This part closes the hull of a small indoor robot and carries its electronics and loaded upper deck, about 13 N in all, and 10 N more when someone presses the screen. Points are (x, y) in mm: rearward from the front axle, right from the centre line.

- It rests on two side flanges whose inner edges are 124 apart; the hull is 142 wide outside. Their M3 threads are at (53, ±60) and (253, ±60), and bending scatters them sideways by up to 0.5.
- M3 posts: (45, ±36), (91, ±36), (254, ±24.5).
- M2.5 posts: computer (160.5 and 218.5, −10 and −59); converter (151 and 199, 42 and 59); sensor (139 and 165, 24).
- Fourteen wires rise near x 109, between y −10 and 14. Their plugs, 16 wide, must pass, and the wires must not chafe.

All posts are screwed from below. Make 2,000 a year.

Everything here is a hole pattern in one plane, so a flat laser-cut plate of 2 mm aluminium 5052-H32 does the job without a bend. Taken as 23 N at mid-span on a 50 mm strip, the stress is (23 × 124/4) / (50 × 2²/6) = 21 N/mm².

The plate is 136 mm wide, 3 mm inside the hull's faces on each side, with 4 mm corner chamfers. Its four fixing holes are slots with 1 mm of sideways travel, which takes up the scatter of the flanges. The inner M2.5 posts have round 2.9 mm holes that locate each board. The outer posts of computer and converter stand in long 3 mm slots at y ±59.

The cable window is 20 x 50 mm with 4 mm corners. With a 1 mm grommet wall it still leaves 18 x 48 mm for the plugs. A few spare slots and holes complete the pattern.

The model, in build123d:

```python
"""Top plate."""

from build123d import *

SHEET = 2
CLEAR = {2.5: 2.9, 3: 3.4, 5: 5.5}  # ISO 273 medium
CORNER_R, SLOT_W = 2, 3
TOP_X, TOP_W, TOP_CHAMFER = (39.5, 263), 136, 4
TOP_SCREW_X, TOP_SCREW_Y = (53, 253), 60
TAB_PLAY = 1  # slots under the top plate's screws take up the scatter of the bends
TOP_SLOTS_X, TOP_FRONT_SLOTS = [(138, 185), (192, 236), (96, 102)], [(-49, -41), (-29, 29), (41, 49)]
TOP_SPARE_HOLES = [(251, -46, 6), (251, 46, 6), (61, -46, 3), (61, 46, 3), (134, -35, 3), (139, -29, 3)]
CABLE_WINDOW = (109, 12, 20, 50)
BOARD_X = 68
BOARD_HOLES = (46, 72)
BOARD_POSTS = [(BOARD_X + a * BOARD_HOLES[0] / 2, b * BOARD_HOLES[1] / 2) for a in (-1, 1) for b in (-1, 1)]
FRONT_POSTS, REAR_POSTS = BOARD_POSTS[:2], [(254, -24.5), (254, 24.5)]
PI_MARGIN = 3.5
PI_HOLES = (58, 49)
PI_CORNER = (222, -6.5)
PI_POSTS = [(PI_CORNER[0] - PI_MARGIN - a, PI_CORNER[1] - PI_MARGIN - b) for a in (0, PI_HOLES[0]) for b in (0, PI_HOLES[1])]
CONVERTER, CONVERTER_HOLES, IMU, IMU_HOLES = (175, 50.5), (48, 17), (152, 24), 26
CONVERTER_POSTS = [(CONVERTER[0] + a * CONVERTER_HOLES[0] / 2, CONVERTER[1] + b * CONVERTER_HOLES[1] / 2) for a in (-1, 1) for b in (-1, 1)]
IMU_POSTS = [(IMU[0] + a * IMU_HOLES / 2, IMU[1]) for a in (-1, 1)]
TOP_FIXINGS = [(x, side * TOP_SCREW_Y) for x in TOP_SCREW_X for side in (-1, 1)]


def top_outline():
    with BuildSketch() as top:
        with Locations((sum(TOP_X) / 2, 0)):
            Rectangle(TOP_X[1] - TOP_X[0], TOP_W)
        chamfer(top.vertices(), TOP_CHAMFER)
        with Locations(*TOP_FIXINGS):
            SlotCenterToCenter(TAB_PLAY, CLEAR[3], rotation=90, mode=Mode.SUBTRACT)
        with Locations(*BOARD_POSTS, *REAR_POSTS):
            Circle(CLEAR[3] / 2, mode=Mode.SUBTRACT)
        with Locations(*PI_POSTS[::2], *CONVERTER_POSTS[::2], *IMU_POSTS):  # the outer posts of computer and converter stand in the long slots
            Circle(CLEAR[2.5] / 2, mode=Mode.SUBTRACT)
        for side in (-1, 1):
            for x0, x1 in TOP_SLOTS_X:
                with Locations(((x0 + x1) / 2, side * PI_POSTS[1][1])):
                    SlotOverall(x1 - x0, SLOT_W, mode=Mode.SUBTRACT)
        for x, y, d in TOP_SPARE_HOLES:
            with Locations((x, y)):
                Circle(d / 2, mode=Mode.SUBTRACT)
        for y0, y1 in TOP_FRONT_SLOTS:
            with Locations((FRONT_POSTS[0][0], (y0 + y1) / 2)):
                SlotOverall(y1 - y0, SLOT_W, rotation=90, mode=Mode.SUBTRACT)
        with Locations(CABLE_WINDOW[:2]):
            RectangleRounded(*CABLE_WINDOW[2:], 2 * CORNER_R, mode=Mode.SUBTRACT)
    return top.sketch


with BuildPart() as plate:
    extrude(top_outline(), SHEET)

result = plate.part
```
